A hollow cast corner of a drone's frame is open at the top and needs closing against spray and dust. From the point where the arm's axis meets its hinge face, in mm, the corner's outline runs through (22.2, -49.7), (22.2, -28.4), (-57.3, 73.3), (-88.3, 73.3), (-88.3, 33.3) and (-23.3, -49.7). M5 threads lie at (13.6, -28.7), (-24.6, 20.1), (-19.2, -42.9) and (-46.2, -8.2).

Beams butt against the edges at y = -49.7 and x = -88.3, and stand 2.5 mm above the corner's top. Each aircraft has four such corners, two of them mirror images, which makes 2,400 closures a year. They carry no load but their screws'.

With no load to carry, this can be a flat plate, and a flat plate has a second use: turned over, it fits the mirrored corners. One blank then serves all four, as long as neither face has a countersink or a lip. I cut it by laser from 2 mm 5052 sheet, which stands up to spray once anodised.

At 2 mm it is stiff enough between four screws, and its top stays 0.5 mm below the beams. But all four screws sit toward one end: the plate runs some 80 mm past them to the beam at x = -88.3, and nothing presses it down there. A bow of a few tenths would let spray in, so the plate is bedded on a 2 mm bead of neutral-cure silicone, which doesn't attack aluminium. The bead runs all round the casting's rim, and not on the plate, whose two faces so stay alike. The screws draw the plate down at their end, and at the far end it is pressed down by hand until silicone comes out along the edge. What is left of the bow is then filled. A plate that has to come off again is cut free with a blade and bedded anew. The outline is the corner's own, drawn in by 0.5 mm all round, so that the plate never rides on a beam's end when the casting is a little off. Its corners have a 2 mm radius. The four holes are 5.5 mm for M5 button heads. Tumbling takes the burr off both faces, since either may end up on top.

CAD program (build123d, mm):

```python
"""Corner cap."""

import math
from build123d import *

def sin(degrees):
    return math.sin(math.radians(degrees))


def cos(degrees):
    return math.cos(math.radians(degrees))


def tan(degrees):
    return math.tan(math.radians(degrees))


ARM_SIGNS = [(-1, -1), (1, -1), (1, 1), (-1, 1)]
ARM_Z = 578
ARM_ANGLE = 38
HINGE_X, HINGE_Y = 240, 306
BEAM_W = 40
BEAM_WALL = 2
SIDE_X, SIDE_END = 180, 212  # middle and half length of a side beam
CROSS_Y, CROSS_END = 315, 95  # the same for a cross member
SPIGOT_LENGTH = 55
SPIGOT_PLAY = 0.5
SPIGOT_WALL = 7
SPIGOT_GLUE = 0.1  # on the screwed face. Epoxy fills the play all round, and carries the 320 N m of full thrust at 3 MPa
SPIGOT_RELIEF = 2  # the cross spigot's inner shoulder is set back, to make room for the radius at its root
CORNER_FACE_WALL, CORNER_WALL, CORNER_DEPTH, CORNER_R = 14, 4, 49, 4
CORNER_RIB, CORNER_RIB_AT, CORNER_RIB_ANGLE = 6, 26, 30  # from beside the clevis one rib crosses the corner, and one runs aslant to the cross spigot, so that the walls don't twist
CORNER_SCREWS = [(-7, -31), (-7, 31), (-41.5, -22), (-41.5, 22)]  # from the hinge face: outward, sideways
CAP_T = 2  # bedded on a bead of silicone round the casting's rim, because no screw holds the far end
CLEVIS_BACK = -72
CLEAR = {3: 3.4, 4: 4.5, 5: 5.5, 6: 6.6, 8: 9}


def outline(points, plane=Plane.XY):
    """A sketch through points (u, v) or (u, v, corner radius)."""
    corners = []
    for a, b, c in zip(points[-1:] + points, points, points[1:] + points[:1]):
        here, radius = Vector(*b[:2]), b[2] if len(b) > 2 else 0
        back, ahead = ((Vector(*p[:2]) - here).normalized() for p in (a, c))
        half = back.get_angle(ahead) / 2
        corners.append([here + back * (radius / tan(half)), here + (back + ahead).normalized() * (radius / sin(half) - radius), here + ahead * (radius / tan(half))] if radius else [here])
    edges = []
    for corner, following in zip(corners, corners[1:] + corners[:1]):
        if len(corner) == 3:
            edges.append(Edge.make_three_point_arc(*corner))
        if (following[0] - corner[-1]).length > 1e-6:
            edges.append(Edge.make_line(corner[-1], following[0]))
    face = Face(Wire(edges))
    return plane * (face if face.normal_at().Z > 0 else -face)


def box_points(u0, u1, v0, v1, radius=0):
    return [(u0, v0, radius), (u1, v0, radius), (u1, v1, radius), (u0, v1, radius)]


def grown(points, by):
    """A polygon with all its sides moved outward."""
    corners = [Vector(*p[:2]) for p in points]
    sense = math.copysign(1, sum(a.cross(b).Z for a, b in zip(corners, corners[1:] + corners[:1])))
    normals = [(b - a).normalized().cross(Vector(0, 0, sense)) for a, b in zip(corners, corners[1:] + corners[:1])]
    return [tuple(p + (m + n) * (by / (1 + m.dot(n))))[:2] for p, m, n in zip(corners, normals[-1:] + normals, normals)]


ARM_AXES = [Pos(sx * HINGE_X, sy * HINGE_Y, ARM_Z) * Rot(Z=math.degrees(math.atan2(sy * sin(ARM_ANGLE), sx * cos(ARM_ANGLE)))) for sx, sy in ARM_SIGNS]
FACES = [axis * Pos(CLEVIS_BACK, 0, 0) for axis in ARM_AXES]
FACE_X, FACE_Y = tuple(FACES[2].position)[:2]


def off_face(out, across):
    """A point of the rear right corner's plan, measured from where the arm's axis meets its hinge face."""
    return FACE_X + out * cos(ARM_ANGLE) - across * sin(ARM_ANGLE), FACE_Y + out * sin(ARM_ANGLE) + across * cos(ARM_ANGLE)


def corner_point(k, x, y, z=0):
    """A point of the rear right corner in the coordinates of corner k."""
    return ARM_SIGNS[k][0] * (x - FACE_X), ARM_SIGNS[k][1] * (y - FACE_Y), z


def corner_section(k):
    """The plan: the body's outline, the whole outline with both spigots, and the five voids."""
    x0, x1, y0, y1 = SIDE_X - BEAM_W / 2, SIDE_X + BEAM_W / 2, CROSS_Y - BEAM_W / 2, CROSS_Y + BEAM_W / 2
    outer_step, inner_step, lead, wall = BEAM_WALL + SPIGOT_GLUE, BEAM_WALL + 2 * SPIGOT_PLAY - SPIGOT_GLUE, 1.5, CORNER_WALL
    u0, u1, v0, v1 = x0 + inner_step, x1 - outer_step, y0 + inner_step, y1 - outer_step
    side_tip, cross_tip, bulge = SIDE_END - SPIGOT_LENGTH, CROSS_END - SPIGOT_LENGTH, off_face(0, -36)
    outer = [(bulge[0], SIDE_END), bulge, off_face(0, (y1 - FACE_Y) / cos(ARM_ANGLE)), (CROSS_END, y1)]
    inner = [(CROSS_END, y0), (x0, SIDE_END)]
    cross = [(CROSS_END, v1), (cross_tip + lead, v1), (cross_tip, v1 - lead), (cross_tip, v0 + lead), (cross_tip + lead, v0), (CROSS_END + SPIGOT_RELIEF, v0, CORNER_R),
             (CROSS_END + SPIGOT_RELIEF, y0 - SPIGOT_RELIEF / tan(ARM_ANGLE))]
    side = [(u0, SIDE_END), (u0, side_tip + lead), (u0 + lead, side_tip), (u1 - lead, side_tip), (u1, side_tip + lead), (u1, SIDE_END)]
    near, far, boss = -CORNER_FACE_WALL, wall - CORNER_DEPTH, -36
    behind_rib, apex = CORNER_RIB_AT + CORNER_RIB, near - CORNER_RIB / 2
    voids = [[off_face(near, -34), off_face(near, CORNER_RIB_AT), off_face(boss, CORNER_RIB_AT), off_face(boss, 18), off_face(far, 14),
              off_face(far, -14), off_face(boss, -18), off_face(boss, -29), (x1 - 14, SIDE_END + wall)],
             [off_face(far, behind_rib), off_face(apex, behind_rib), off_face(far, behind_rib + (apex - far) / tan(CORNER_RIB_ANGLE))],
             [off_face(near, behind_rib + CORNER_RIB), off_face(near, 94), (CROSS_END + wall, y1 - 2 * wall), (CROSS_END + wall, y0 + 2 * wall)],
             [p[:2] for p in box_points(u0 + wall, u1 - SPIGOT_WALL, side_tip + wall, SIDE_END)],
             [p[:2] for p in box_points(cross_tip + wall, CROSS_END, v0 + SPIGOT_WALL, v1 - SPIGOT_WALL)]]
    placed = lambda points: [(*corner_point(k, x, y)[:2], *radius) for x, y, *radius in points]
    return placed(outer + inner), placed(outer + cross + inner[1:] + side), [placed(v) for v in voids]


with BuildPart() as cap:
    extrude(outline([(*p, 2) for p in grown(corner_section(2)[0], -0.5)]), CAP_T / 2, both=True)
    with Locations([corner_point(2, *off_face(*p)) for p in CORNER_SCREWS]):
        Hole(CLEAR[5] / 2)

result = cap.part
```
